A contact bumper wraps each end of a warehouse robot and must trip a switch when it touches a person or a wall; with two a robot, 4,000 are made a year. The nose it follows is 632 mm wide at its foot, 25 mm above the floor, bowed at 691 mm radius with 81 mm corners, and ends 459 mm from the robot's mid-length; it leans outward by 2° as it rises. The bumper may reach back to 330 mm from mid-length, but behind 343.5 mm the chassis steps out 13 mm from the nose. A T-shaped rail runs round the nose, back to 345 mm, centred 39 mm above the floor: its stem is 14 mm high and 2.4 mm deep, its head 22 mm high with its face 4.2 mm out, which is 4.7 mm out from the nose's foot. On that face lie 8 mm of soft foam and a tape switch 14 mm high and 4 mm thick. The robot touches at 0.05 m/s and moves on for 4.8 mm once the switch has closed. The chassis overhangs at 56 mm above the floor, thresholds are 10 mm high, and the whole may stand out 35 mm.

The skin must give way softly and press the switch early. I compression mould it in EPDM of 60 Shore A, hollow, with a 2.6 mm wall.

Two lips reach 4 mm behind each edge of the rail's head and hold the bumper by their own spring. They also strip off the mould's core.

Outside there are two beads with a crease between them. Inside, the crease forms a ridge that stands 0.7 mm before the switch, so the switch trips almost at once. The beads stand 23 mm out from the nose's foot and leave 3.7 mm of air, and the foam behind the switch takes up the stopping distance.

The section is 32 mm high, from 23 to 55 mm above the floor, which clears the thresholds and the overhang. At both ends the beads turn in at 7.5 mm radius, but alone they would close the hollow only from 15.5 mm out. From the rail's face to there each end would be open, 11 mm deep and 26 mm high, and let grit and water in to the switch. So a wall closes each end, 2.6 mm thick at the rail's face and 3 mm at the switch's. It stands inside the bumper's length, as the chassis steps out just behind. Past the edges of the rail's head two slits stay open, 1.5 mm high and 1.8 mm deep; the lower one lets water out.

The wall ties the lips together at the ends. It stretches by 8 mm in 26, or 31%, when they pass the rail's head, and by 12 mm, or 46%, when the core is stripped; EPDM of this hardness bears over 200%.

The foam and the switch would run into the wall, so I ask their designer to end both 4 mm short of the rail's ends, which leaves them 1 mm of room. Over those last 4 mm a touch reaches the switch only through the skin beside them.

The model, in build123d:

```python
"""Bumper. 60 Shore A. Its lips hook behind the rail's head; the ridge behind the crease presses the tape switch."""

import math
from build123d import *

CAST_DRAFT = 2


def polar(radius, angle, centre=(0, 0)):
    return centre[0] + radius * math.cos(math.radians(angle)), centre[1] + radius * math.sin(math.radians(angle))


def lean(height, angle):
    return height * math.tan(math.radians(angle))


NOSE_PLAN = (316, 459, 691, 81)  # the chassis behind the bumpers
BUMPER_Y, BUMPER_Z, BUMPER_H, BUMPER_T = 345, 23, 32, 23
BUMPER_WALL, BUMPER_CREASE, BUMPER_END_R = 2.6, 13, 7.5
RAIL_T = 4.2
RAIL_STEM = 2.4
RAIL_STEM_H = 14
RAIL_HEAD_H = 22
STRIP_Z = BUMPER_Z + BUMPER_H / 2
BOTTOM_Z = 25


def nose_arcs():
    """The chassis's foot round the front end: centre, radius, first and last angle of each arc."""
    half_w, half_l, bow, corner = NOSE_PLAN
    turn = math.degrees(math.asin((half_w - corner) / (bow - corner)))
    centre = polar(bow - corner, 90 - turn, (0, half_l - bow))
    start = math.degrees(math.asin((BUMPER_Y - centre[1]) / corner))
    return [(centre, corner, start, 90 - turn), ((0, half_l - bow), bow, 90 - turn, 90 + turn), ((-centre[0], centre[1]), corner, 90 + turn, 180 - start)]


def round_the_nose(section):
    """Carries a section, drawn outward from the chassis's foot, round the front end."""
    with BuildPart() as strip:
        for at, radius, first, last in nose_arcs():
            plane = Plane((*polar(radius, first, at), 0), (*polar(1, first), 0), (*polar(1, first - 90), 0))
            revolve(plane * section.face(), Axis((*at, 0), (0, 0, 1)), last - first)
    return strip.part


def on_rim(out, z):
    return out + lean(z - BOTTOM_Z, CAST_DRAFT), z


RAIL_NECK, RAIL_FACE = (on_rim(out, STRIP_Z)[0] for out in (RAIL_STEM, RAIL_T))


def bumper_section():
    """Two beads, the upper one larger."""
    crease, top = BUMPER_Z + BUMPER_CREASE, BUMPER_Z + BUMPER_H
    brow, chin = (BUMPER_T - 9, top - 0.5), (BUMPER_T - 7, BUMPER_Z + 0.5)
    with BuildSketch() as section:
        with BuildLine():
            Polyline(brow, on_rim(0, top), on_rim(0, BUMPER_Z), chin)
            ThreePointArc(chin, (BUMPER_T - 1, crease - 6), (BUMPER_T - 3, crease))
            ThreePointArc((BUMPER_T - 3, crease), (BUMPER_T, crease + 8), brow)
        make_face()
    return section.sketch


def bumper_hollow():
    """The room inside the beads, and its mouth between the two lips."""
    with BuildSketch() as hollow:
        add(bumper_section())
        offset(amount=-BUMPER_WALL)
        split(bisect_by=Plane.YZ.offset(RAIL_FACE))
        with Locations((RAIL_NECK, STRIP_Z)):
            Rectangle(RAIL_T - RAIL_STEM, RAIL_HEAD_H + 3, align=(Align.MIN, Align.CENTER))
            Rectangle(RAIL_T, RAIL_STEM_H, align=(Align.MAX, Align.CENTER))
    return hollow.sketch


def bumper_ends():
    """The beads turn in toward the chassis's sides, and a wall before the rail's face closes the hollow."""
    (at, radius, first, _), back = nose_arcs()[0], BUMPER_T - BUMPER_END_R
    plane = Plane((*polar(radius, first, at), 0), (*polar(1, first), 0), (*polar(1, first - 90), 0))
    with BuildPart() as ends:
        with BuildSketch(plane):
            add(bumper_section())
            split(bisect_by=Plane.YZ.offset(back))
        revolve(axis=Axis((*polar(radius + back, first, at), 0), (0, 0, -1)), revolution_arc=90)
        with BuildSketch(mode=Mode.PRIVATE) as wall:
            add(bumper_section())
            offset(amount=-BUMPER_WALL / 2)  # its edges run into the skin
            split(bisect_by=Plane.YZ.offset(RAIL_FACE))
        revolve(plane * wall.sketch.face(), Axis((*at, 0), (0, 0, 1)), math.degrees(BUMPER_WALL / (radius + RAIL_FACE)))
        mirror(about=Plane.YZ)
    return ends.part


with BuildPart() as bumper:
    with BuildSketch(mode=Mode.PRIVATE) as section:
        add(bumper_section())
        add(bumper_hollow(), mode=Mode.SUBTRACT)
    add([round_the_nose(section.sketch), bumper_ends()])

result = bumper.part
```
